One of two floor beams under a welding positioner that holds 3 t. All lengths run forward from the beam's rear end.

- Foot pads, 180 long and 200 wide, lie under it, centred at 110, 695 and 1425 mm.
- A 20 mm side wall stands along the middle of its top from 35 to 670 mm, between edge strips 90 wide that end at 15 and 690.
- Two cross beams, 100 wide and 150 high, butt against its inner side at 0 to 100 and 655 to 755 mm, level with it at top and bottom.
- With the load tilted forward, the front pad pushes up with as much as 17 kN.
- Welders walk past the front end; its top corner must not catch a shin.
- Indoors. 240 a year.

The front of this beam is an outrigger. The pad's 17 kN acts 735 mm ahead of the wall's edge strip, which makes 12.5 kN m there. A 100 x 150 box with 8 mm walls has a section modulus of about 143 cm³, so the stress is some 87 MPa, well below S355's yield. A box also resists the twist from a wall that leans, which an open channel would do poorly.

The height of 150 matches the cross beams, and the width of 100 carries the 90 mm strips, whose edges end over the box's rounded corners, where the weld fills a gap of about 2 mm. The length of 1510 takes the front pad almost to its front edge.

It is standard box section, sawn to length. The top front corner is milled away at 45°, 50 mm back and 50 down, and runs into the upright end face with a radius of 8. Both ends stay open, to be capped.

CAD program (FreeCAD, mm):

```python
"""Rail."""

import FreeCAD as App
import Part
from FreeCAD import Vector

RAIL_W, RAIL_H, RAIL_WALL, RAIL_R = 100, 150, 8, 12
RAIL_L = 1510
NOSE_CUT, NOSE_BEND = 50, 8


def nearest(edges, point):
    return min(edges, key=lambda e: e.CenterOfMass.distanceToPoint(point))


def rounded_bar(width, height, radius):
    bar = Part.makeBox(RAIL_L, width, height, Vector(0, -width / 2, -height / 2))
    return bar.makeFillet(radius, [e for e in bar.Edges if abs(e.Length - RAIL_L) < 1e-6])


rail = rounded_bar(RAIL_W, RAIL_H, RAIL_R).cut(
    rounded_bar(RAIL_W - 2 * RAIL_WALL, RAIL_H - 2 * RAIL_WALL, RAIL_R - RAIL_WALL)
)

points = [
    (0, -RAIL_H),
    (RAIL_L, -RAIL_H),
    (RAIL_L, RAIL_H / 2 - NOSE_CUT),
    (RAIL_L - NOSE_CUT - RAIL_H / 2, RAIL_H),
    (0, RAIL_H),
]
outline = Part.makePolygon([Vector(x, -RAIL_W, z) for x, z in points + points[:1]])
side = Part.Face(outline).extrude(Vector(0, 2 * RAIL_W, 0))
side = side.makeFillet(NOSE_BEND, [nearest(side.Edges, Vector(RAIL_L, 0, RAIL_H / 2 - NOSE_CUT))])

result = rail.common(side)
Part.show(result)
```
